- Carries a pump's overhung shaft and closes the casing's rear. Datum: the face by which it bolts on, on the shaft axis; forward is toward the impeller.
- Casing: 240 mm bore, four M12 bolts on 266.7 mm. Loose shims set its position, so the seal must allow sliding. 5.9 bar pushes it out with 26.7 kN.
- Seal plate: 132 mm forward, 116 mm register, four M12 on 175 mm.
- Bearings 40 × 80 × 18 mm, centred 33.3 mm forward (4.4 kN, free to float) and 88 mm behind (2.6 kN plus thrust, held by a ring on the rear face).
- Rear cap: joint 92 mm behind, four M8 on 104 mm.
- Seal oil and bearing oil stay apart, each with vent, gauge and drain. Two 62 × 10 mm lip seals part them; leakage between them must show outside.
- Water to 60 °C; 1,000 a year.

The shape is a barrel for the bearings inside an oil room for the seal, so it is cast in grey iron round cores. Both 80 mm bearing seats are bored together, which keeps them in line.

The inboard seat is 2 mm deeper than its bearing needs, so that bearing floats. The outboard one is located by its ring on the rear face.

The two lip seals sit back to back on an 18 mm land. A pocket there leads to a 12 mm passage that comes out under the neck, so oil or water from either side drips where it can be seen.

A 239.8 mm pilot enters the casing with a 7 mm O-ring squeezed 17% in an 8.6 mm groove. It seals radially, so changing shims doesn't break the seal. The ears are 15 mm thick and take 6.7 kN a bolt. Six tapped ports serve the two baths. Seats for seals and bearings have 2 mm long lead-ins.

The part in CadQuery (millimetres):

```python
"""Bearing housing."""

from math import cos, hypot, radians, sin, tan
import cadquery as cq


class Thread:
    def __init__(self, d, pitch, drill):
        self.d, self.pitch, self.drill = d, pitch, drill


M8, M12 = Thread(8, 1.25, 6.8), Thread(12, 1.75, 10.2)
RP_025, RP_050 = Thread(13.16, 1.337, 11.5), Thread(20.96, 1.814, 18.75)
CLEAR = {M12: 13.5}
TAP_DEPTH = {M8: 18}  # blind holes
DRAFT = 1
STOCK = 3
CORNER = 6
BLEND = 3
SLOPE = tan(radians(DRAFT))
GROOVE_W = 8.6
GLAND = 5.8
PILOT_PLAY = 0.2
LEAD_IN = 2
REAR_Y = 215.9
FOOT_HOLES = [(side * 393.7 / 2, y) for side in (1, -1) for y in (-76.2, 152.4)]
MAIN_BORE = 240
SHIM_T, SHIMS = 0.5, 3
HOUSING_Y = REAR_Y + SHIMS * SHIM_T
SHAFT_END_Y = FOOT_HOLES[1][1] + 284.2 + SHIMS * SHIM_T
SHAFT_L = 400
INBOARD_STOP = 155
SHAFT_Y = SHAFT_END_Y - SHAFT_L
BEARING_OD = 80
BEARING_W = 18
LIP_OD = 62
FLARE = 0.7
LIP_D, LIP_T, EAR_T, EAR_PCD, EAR_R = 247, 4, 15, 266.7, 17
BOWL_R, BOWL_L, BOWL_TOP, BOWL_FLAT, NECK_D, HOUSING_L, PAD_W = 107, 55, 113.5, 63.5, 123, 92, 38
SEAL_VENT_AT, BEARING_VENT_AT, VENT_TILT = 28, 73, 30
KEEL_TILT, KEEL_R, KEEL_L, OIL_DRAIN_R = 15, 122, 27, 107
HOUSING_FRONT, SQUARE, SQUARE_R, SQUARE_T, SQUARE_PCD, REGISTER_D = 132, 160, 18, 15, 175, 116
PILOT_L, PILOT_GROOVE, WAIST = 22, 7, [(68, -72), (105, -36)]
BARREL_NOSE = -91
OIL_ROOM = [(55, -72, 9), (96, -31, 9), (96, -6, 5), (52, -6, 5), (52, -50), (42, -58), (42, BARREL_NOSE, 4), (0, BARREL_NOSE)]
OIL_R, OIL_END, OIL_LOFT, WEB = 95, 43, 56, (34, 82)  # rest of the seal's oil room
SUMP_FLOOR, SUMP_H, SUMP_START, BARREL_D, BARREL_ENDS = -50, 97, 4, 88, (-20, 72)  # the bearings' oil room
LAND, LAND_D, LEAK_D, LEAK_R, LEAK_L, LEAK_POCKET = (-79, -61), 54, 12, 82, 112, (16, 57, 12)
GAUGES, SUMP_DRAIN, PORT_DEPTH, PORT_REACH = [(77, -24), (46, 68)], (45, 26), 22, 44
CAP_PCD = 104
INBOARD_SEAT = SHAFT_Y + INBOARD_STOP - BEARING_W - HOUSING_Y - 2  # the inboard bearing floats
REGISTER_L = 4


def polar(radius, angle):
    return radius * cos(radians(angle)), radius * sin(radians(angle))


def four(pcd):
    """A bolt circle of four holes that straddle the centre lines."""
    return [polar(pcd / 2, angle) for angle in (45, 135, 225, 315)]


def on_keel(radius):
    """A place on the sloping face under the housing's neck."""
    return cq.Location((0, -radius, KEEL_L + (KEEL_R - radius) * tan(radians(KEEL_TILT))), (1, 0, 0), KEEL_TILT)


SEAL_VENT = cq.Location((0, BOWL_TOP - SEAL_VENT_AT * SLOPE, SEAL_VENT_AT), (1, 0, 0), -90)
BEARING_VENT = cq.Location(
    (0, NECK_D / 2 + (HOUSING_L - 2 - BEARING_VENT_AT) * tan(radians(VENT_TILT)), BEARING_VENT_AT), (1, 0, 0), VENT_TILT - 90
)
SUMP_PLUG = cq.Location((SUMP_DRAIN[0], -BOWL_FLAT, SUMP_DRAIN[1]), (1, 0, 0), 90)
OIL_PORTS = [(SEAL_VENT, RP_025, PORT_DEPTH), (BEARING_VENT, RP_050, PORT_REACH), (on_keel(OIL_DRAIN_R), RP_025, PORT_REACH),
             (SUMP_PLUG, RP_025, PORT_DEPTH), *[(cq.Location((*at, BOWL_L)), RP_050, PORT_DEPTH) for at in GAUGES]]


def profile(*points):
    """A section through (radius, z) points; a third number rounds that corner."""
    corners = [point[:2] for point in points]
    sketch = cq.Sketch().polygon([*corners, corners[0]])
    for r, z, radius in (point for point in points if len(point) == 3):
        sketch = sketch.reset().vertices(cq.selectors.NearestToPointSelector((r, z, 0))).fillet(radius)
    return cq.Workplane("XZ").placeSketch(sketch.reset())


def boss(d, length):
    """A drafted boss, from its foot up."""
    return cq.Solid.makeCone(d / 2 + length * SLOPE, d / 2, length)


def tapped(thread, depth=None):
    """A tapped hole, drilled two pitches deeper."""
    depth = depth or TAP_DEPTH[thread]
    end = -depth - 2 * thread.pitch
    return profile((0, 1), (thread.d / 2, 1), (thread.d / 2, -depth), (thread.drill / 2, -depth),
                   (thread.drill / 2, end), (0, end)).revolve().val()


def drilled(d, depth):
    """A passage with the drill's point."""
    return profile((0, 1), (d / 2, 1), (d / 2, -depth), (0, -depth - 0.3 * d)).revolve().val()


def grooved_pilot(bore, top, length, groove):
    """Half section, from the top down, of a pilot with an O-ring groove and a lead-in."""
    r, root, end = (bore - PILOT_PLAY) / 2, bore / 2 - GLAND, top - length
    upper, lower = top - groove, top - groove - GROOVE_W
    return [(r, top), (r, upper), (root, upper), (root, lower), (r, lower), (r, end + LEAD_IN), (r - LEAD_IN / 2, end)]


def flared(radius, z, way):
    """Half section of the mouth of a seat that runs that way along z."""
    return [(radius + FLARE, z), (radius, z + way * LEAD_IN)]


def square():
    """The joint between seal plate and bearing housing."""
    return (
        cq.Workplane("XY", origin=(0, 0, -HOUSING_FRONT))
        .rect(SQUARE, SQUARE)
        .extrude(SQUARE_T)
        .edges("|Z")
        .fillet(SQUARE_R)
    )


def housing_ears():
    side = 2 * (four(EAR_PCD)[0][0] + EAR_R)
    plate = cq.Sketch().rect(side, side).vertices().fillet(EAR_R).reset()
    bottom_ear = (
        cq.Workplane("XY")
        .center(0, -EAR_PCD / 4)
        .slot2D(EAR_PCD / 2 + 2 * EAR_R, 2 * EAR_R, 90)
        .extrude(EAR_T, taper=DRAFT)
    )
    return cq.Workplane("XY").placeSketch(plate).extrude(EAR_T, taper=DRAFT).union(bottom_ear)


def housing_rear():
    """What shows of the bearing housing: lip, ears, bowl, neck, vent pad and keel."""
    low, high = -1, BOWL_L + 1
    under_flat = (
        cq.Workplane("YZ")
        .polyline([(-BOWL_FLAT + low * SLOPE, low), (-BOWL_FLAT + high * SLOPE, high), (-2 * BOWL_R, high), (-2 * BOWL_R, low)])
        .close()
        .extrude(2 * BOWL_R, both=True)
    )
    half = PAD_W / 2 + CORNER
    pad_sides = (
        cq.Workplane("XZ")
        .polyline([(-half + low * SLOPE, low), (half - low * SLOPE, low), (half - high * SLOPE, high), (-half + high * SLOPE, high)])
        .close()
        .extrude(2 * BOWL_TOP, both=True)
    )
    pad = (
        cq.Workplane("YZ")
        .polyline([(0, 0), (BOWL_TOP, 0), (BOWL_TOP - BOWL_L * SLOPE, BOWL_L), (0, BOWL_L)])
        .close()
        .extrude(2 * half, both=True)
        .intersect(pad_sides)
    )
    # The cone's seam lies at the bottom, where the flat removes it
    bowl = cq.Workplane(obj=cq.Solid.makeCone(BOWL_R, BOWL_R - BOWL_L * SLOPE, BOWL_L)).rotate((0, 0, 0), (0, 0, 1), -90)
    body = bowl.cut(under_flat).union(pad).edges(">Z").fillet(CORNER)

    # The neck starts inside the bowl and blends into its end
    foot = BOWL_L / 2
    neck = cq.Workplane(obj=boss(NECK_D, HOUSING_L - foot)).translate((0, 0, foot))
    body = (
        body.union(neck)
        .edges()
        .filter(lambda e: BOWL_L - BLEND < e.Center().z < BOWL_L + 1)
        .filter(lambda e: hypot(e.Center().x, e.Center().y) < NECK_D / 2 + CORNER)
        .fillet(BLEND)
    )
    for end, face in ((BOWL_R - CORNER, BEARING_VENT), (-KEEL_R, on_keel(KEEL_R))):
        beyond = cq.Workplane("XY").box(4 * HOUSING_L, 4 * HOUSING_L, 2 * HOUSING_L, centered=(True, True, False))
        rib = (
            cq.Workplane("XY")
            .center(0, end / 2)
            .slot2D(abs(end), PAD_W, 90)
            .extrude(HOUSING_L - 1, taper=DRAFT)
            .cut(cq.Workplane(obj=beyond.val().moved(face)))
        )
        body = body.union(rib)
    return body.union(housing_ears()).union(boss(LIP_D, LIP_T))


def housing_front():
    # Waist and square flange inside the casing
    waist = profile((0, -HOUSING_FRONT), (WAIST[0][0], -HOUSING_FRONT), *WAIST, (WAIST[1][0], 0), (0, 0)).revolve()
    return (
        square()
        .union(waist)
        .edges("%CIRCLE")
        .filter(lambda e: e.radius() > SQUARE_R + 1)
        .edges("<Z")
        .fillet(4)
    )


def housing_rooms():
    # The seal's oil room round the barrel, the bearings' inside it, and the leak pocket between them
    mouth = -HOUSING_FRONT - STOCK
    web = cq.Workplane("XY", origin=(0, -WEB[1], LAND[0] - CORNER)).box(*WEB, HOUSING_L, centered=(True, False, False))
    rooms = profile((0, mouth), (OIL_ROOM[0][0], mouth), *OIL_ROOM).revolve().cut(web)
    for start, floor, height in ((-PILOT_L, OIL_LOFT, OIL_R), (SUMP_START, SUMP_FLOOR, SUMP_H)):
        length = OIL_END - start
        # The cylinder's seam lies at the bottom, below either floor
        bath = (
            cq.Workplane("XY", origin=(0, 0, start))
            .circle(OIL_R)
            .extrude(length)
            .rotate((0, 0, 0), (0, 0, 1), -90)
            .intersect(cq.Workplane("XY", origin=(0, floor, start - 1)).box(3 * OIL_R, height, length + 2, centered=(True, False, False)))
            .edges("|Z")
            .fillet(CORNER)
            .faces("|Z")
            .edges()
            .fillet(BLEND)
        )
        rooms = rooms.union(bath)
    barrel = profile((0, BARREL_ENDS[0]), *[(BARREL_D / 2, z, BLEND) for z in BARREL_ENDS], (0, BARREL_ENDS[1])).revolve()
    pocket = cq.Workplane("XY", origin=(0, -LEAK_POCKET[1], sum(LAND) / 2)).box(*LEAK_POCKET, centered=(True, False, True))
    return rooms.union(barrel).union(pocket)


register, step, lip, land, seat = REGISTER_D / 2, REGISTER_L + 1 - HOUSING_FRONT, LIP_OD / 2, LAND_D / 2, BEARING_OD / 2
pilot = profile((0, 0), *grooved_pilot(MAIN_BORE, 0, PILOT_L, PILOT_GROOVE), (0, -PILOT_L)).revolve()
front_bore = profile(
    (0, -HOUSING_FRONT), (register, -HOUSING_FRONT), (register, step), (lip + FLARE, step), *flared(lip, BARREL_NOSE, 1), (lip, LAND[0]),
    (land, LAND[0]), (land, LAND[1]), (0, LAND[1])
).revolve()
rear_bore = profile(
    (0, HOUSING_L), *flared(seat, HOUSING_L, -1), (seat, 0), *flared(seat, BARREL_ENDS[0], -1), (seat, INBOARD_SEAT),
    *flared(lip, INBOARD_SEAT, -1), (lip, LAND[1]), (0, LAND[1])
).revolve()
ear_holes = cq.Workplane("XY").pushPoints(four(EAR_PCD)).circle(CLEAR[M12] / 2).extrude(EAR_T)
square_holes = (
    cq.Workplane("XY", origin=(0, 0, -HOUSING_FRONT))
    .pushPoints(four(SQUARE_PCD))
    .circle(CLEAR[M12] / 2)
    .extrude(SQUARE_T)
)

housing = (
    housing_rear()
    .union(housing_front())
    .union(pilot)
    .cut(housing_rooms())
    .cut(front_bore)
    .cut(rear_bore)
    .cut(ear_holes)
    .cut(square_holes)
)
for x, y in four(CAP_PCD):
    housing = housing.cut(cq.Workplane(obj=tapped(M8).moved(cq.Location((x, y, HOUSING_L)))))
for place, thread, reach in OIL_PORTS:
    housing = housing.cut(cq.Workplane(obj=tapped(thread, PORT_DEPTH).moved(place)))
    housing = housing.cut(cq.Workplane(obj=drilled(thread.drill, reach).moved(place)))
housing = housing.cut(cq.Workplane(obj=drilled(LEAK_D, LEAK_L).moved(on_keel(LEAK_R))))

result = housing
```
